Each roller head has two rollers side by side under a tube, and a cheek on either side of them holds their axles. You design the cheek.

Take the axle line as zero height and the head's middle as zero width. The axles are 16 mm thick, at ±60 mm. The rollers are 60 mm in diameter and 35 wide. The cheek stands on a flat seat 34 mm below the axles; the seat reaches ±95 mm. Tubes of 100 to 210 mm diameter lie on the rollers and must touch nothing else. The underside of a 100 mm tube comes down to 3 mm above the axle line; that of a 210 mm tube is 26 mm above it at 44 mm from the middle.

A head carries 2,500 N, which puts up to 950 N on each axle hole, under the thinnest tube. Dust and scale fall in. The yearly need is 48.

One plate that holds both axles keeps the rollers parallel and at the right distance. I cut it by laser from 8 mm S235 and ream the axle holes in line with the opposite cheek. The bearing pressure is 950 / (16 × 8) = 7.4 MPa, which is low.

The tube sets the top edge. Beside the axles the plate rises to 18 mm, 12 mm below the tops of the rollers. In the middle it dips to 6 mm below the axle line, so a 100 mm tube clears it by 9 mm there and by 5 mm on the slopes. At 44 mm from the middle a 210 mm tube still has 7 mm.

The foot is 174 mm long and stops 8 mm inside each end of the seat, which leaves a ledge for the weld. The upper corners are rounded to 6 mm, since hands and tubes pass close by.

CAD program (FreeCAD, mm):

```python
"""Roller cheek."""

import FreeCAD as App
import Part
from FreeCAD import Vector

X = Vector(1, 0, 0)

BRIDGE_TOP = 158
WHEEL_T = 20
WHEEL_BOSS = 1
THRUST_T = 4
ROD_Y = 60
AXLE_D = 16
CHEEK_T = 8
SEAT_T = 12
SEAT_HALF = 95
SEAT_Z = BRIDGE_TOP + THRUST_T + WHEEL_T + WHEEL_BOSS
ROLLER_Z = SEAT_Z + 46


def symmetric(half):
    return [*half, *[(-u, v) for u, v in half[::-1]]]


foot = SEAT_Z + SEAT_T - ROLLER_Z
points = [Vector(-CHEEK_T / 2, y, z) for y, z in symmetric([(SEAT_HALF - 8, foot), (SEAT_HALF - 8, 18), (ROD_Y - 16, 18), (18, -6)])]
cheek = Part.Face(Part.makePolygon([*points, points[0]])).extrude(X * CHEEK_T)

corners = [e for e in cheek.Edges if e.BoundBox.XLength > CHEEK_T / 2 and e.CenterOfMass.z > foot + 1]
cheek = cheek.makeFillet(6, corners)

for y in (-ROD_Y, ROD_Y):
    cheek = cheek.cut(Part.makeCylinder(AXLE_D / 2, CHEEK_T, Vector(-CHEEK_T / 2, y, 0), X))

result = cheek
Part.show(result)
```
